This member forms the right side of a benchtop robot's base and carries a gantry column. Datum: x out from the machine's middle, y back from its front, z up from the bench.
- Column: inner face x 310; M8 at y 445 and 505, 6 mm dowels at y 475, all at z 40 and 105. It brings 130 N down and, when the head hits its end stop, about 850 N outward at z 397.
- Deck: underside z 123, inner bend radius 2. Its skirt: x 307.5 to 309.5, cut out over y 426 to 524 up to z 114; M3 at y 65, 240, 415, z 28.
- Three cross members, 30 x 45: ends x 288, tops z 123, y 110, 260, 410; M6 at z 90 and 113.
- Console cap: x 307; M4 at y 36, z 60 and 90. Ahead of y 57 stay below z 105. The console's foot boss reaches back to y 19; start behind it.
- Sill: top z 22; M4 at x 296, y 85, 220, 350, 485; M8 foot studs at x 293, y 40 and 528.
- Rear panel: y 548; M4 at x 296, z 60 and 110.
- 600 a year.

Most neighbours screw into this piece, so it is solid 6061 flat bar, sawn and milled, with room for threads in its outer face, underside and rear end. The column must bear on metal and not on the deck's sheet. A pad therefore stands 3 mm proud through the skirt's cut-out. The 25 mm bar is 24 thick at the pad and 21 elsewhere.

The end stop's push acts 292 above the upper screws: 850 x 292 = 248 N m. Over screw rows 65 apart that is about 3,800 N a row. The upper row also takes the push itself, so it sees about 4,700 N, or 2,300 N a screw, which M8 threads through 24 mm hold easily.

Inside, one ledge 2 mm deep runs from y 85 to 435 with its floor at z 78. All three cross members rest on it, so they share one height and their screws only clamp. The M6 heads are counterbored to stay under the skirt. The top front corner is cut back to z 100 to clear the console.

The model, in CadQuery:

```python
"""Right side member. Here x 0 is its outer face, at x 307 from the machine's middle; y and z are the machine's."""

import cadquery as cq

PITCH = {3: 0.5, 4: 0.7, 5: 0.8, 6: 1, 8: 1.25}
TAP_DRILL = {3: 2.5, 4: 3.3, 5: 4.2, 6: 5, 8: 6.8}
CLEARANCE = {3: 3.4, 4: 4.5, 5: 5.5, 6: 6.6, 8: 9}
COUNTERBORE = {3: (6.5, 3.5), 4: (8, 4.5), 5: (9, 5.5), 6: (11, 7)}  # diameter, depth
PRESS = -0.02
LEAD_IN = 0.3
ALLOWANCE = 1  # stock on a bar or an extrusion where a face is milled
BASE_W = 620
BASE_Z, DECK_Z = 20, 125  # underside and deck, over the bench
BASE_REAR = 550
DECK_T = 2
SKIRT_PLAY = 0.5  # each skirt clears side member and column, until its screws draw it in
SKIRT_SCREWS = [(y, 28) for y in (65, 240, 415)]  # flush
TRAY_T = 2
PANEL_T = 2
SIDE_BAR, SIDE_R, SIDE_EDGE, SIDE_FRONT = 25, 1, 1.5, 20  # side members
PAD_T = DECK_T + 2 * SKIRT_PLAY
PAD_Y = (427, 523)
PAD_TOP = 113
SIDE_X, SIDE_T = BASE_W / 2 - PAD_T, SIDE_BAR - ALLOWANCE - PAD_T  # outer face and thickness beside the pad
LEDGE_W, LEDGE_Y, LEDGE_R = 2, (85, 435), 8  # all cross members rest on one milled ledge
SIDE_Z = BASE_Z + TRAY_T, DECK_Z - DECK_T
SIDE_REAR = BASE_REAR - PANEL_T
SIDE_NOTCH = 57, 100, 5  # room for the console's slope: y, z, radius
CROSS_H = 45
CROSS_Y = (110, 260, 410)
CROSS_SCREW_Z = 90, 113
FOOT_STUD = 23
FEET = [(x, y) for x in (-293, 293) for y in (40, 528)]
SILL_SCREWS = [(x, y) for x in (-296, 296) for y in (85, 220, 350, 485)]
PANEL_SCREWS = [(x, z) for x in (-296, 296) for z in (60, 110)]
CAP_SCREWS = (36, 60), (36, 90)  # into the side members: y, z
COLUMN_BOLTS, COLUMN_DOWELS = ([(y, z) for y in places for z in (40, 105)] for places in ((445, 505), (475,)))


def block(x0, x1, y0, y1, z0, z1):
    """A box, by its faces."""
    return cq.Workplane("XY").box(x1 - x0, y1 - y0, z1 - z0, centered=False).translate((x0, y0, z0))


def blind_tapped_holes(part, size, face, points, depth):
    return (
        part.copyWorkplane(face)
        .pushPoints(points).hole(size, depth)
        .pushPoints(points).hole(TAP_DRILL[size], depth + 2 * PITCH[size])
    )


def own(points):
    """This side's places, as (y or z, x)."""
    return [(v, x - SIDE_X) for x, v in points if x > 0]


low, high = SIDE_Z
outer = cq.Workplane("YZ")
pad = cq.Workplane("YZ", origin=(PAD_T, 0, 0))
underside = cq.Workplane("YX", origin=(0, 0, low))
rear = cq.Workplane("ZX", origin=(0, SIDE_REAR, 0))

member = (
    block(-SIDE_T, 0, SIDE_FRONT, SIDE_REAR, low, high)
    .edges("|Y and <X").fillet(SIDE_R)
    .edges("|Y and >X and >Z").chamfer(SIDE_EDGE)
)
member = member.union(block(0, PAD_T, *PAD_Y, low, PAD_TOP))
member = member.cut(
    block(-SIDE_T - 1, SIDE_T, 0, SIDE_NOTCH[0], SIDE_NOTCH[1], 2 * high).edges("|X").fillet(SIDE_NOTCH[2])
)
member = member.cut(
    block(-SIDE_T, -SIDE_T + LEDGE_W, *LEDGE_Y, high - CROSS_H, 2 * high).edges("|X").fillet(LEDGE_R)
)

member = (
    member.copyWorkplane(outer)
    .pushPoints([(y, z) for y in CROSS_Y for z in CROSS_SCREW_Z])
    .cboreHole(CLEARANCE[6], *COUNTERBORE[6])
)
dowel = 6 + PRESS
member = (
    member.copyWorkplane(pad)
    .pushPoints(COLUMN_BOLTS).hole(8)
    .pushPoints(COLUMN_DOWELS).cskHole(dowel, dowel + 2 * LEAD_IN, 90, 12)
    .pushPoints(COLUMN_DOWELS).hole(round(dowel - 0.2, 1), 12.5)
)
member = blind_tapped_holes(member, 4, outer, CAP_SCREWS, 11)
member = blind_tapped_holes(member, 3, outer, SKIRT_SCREWS, 7)
member = blind_tapped_holes(member, 8, underside, own(FEET), FOOT_STUD + 1)
member = blind_tapped_holes(member, 4, underside, own(SILL_SCREWS), 10)
member = blind_tapped_holes(member, 4, rear, own(PANEL_SCREWS), 10)

result = member
```
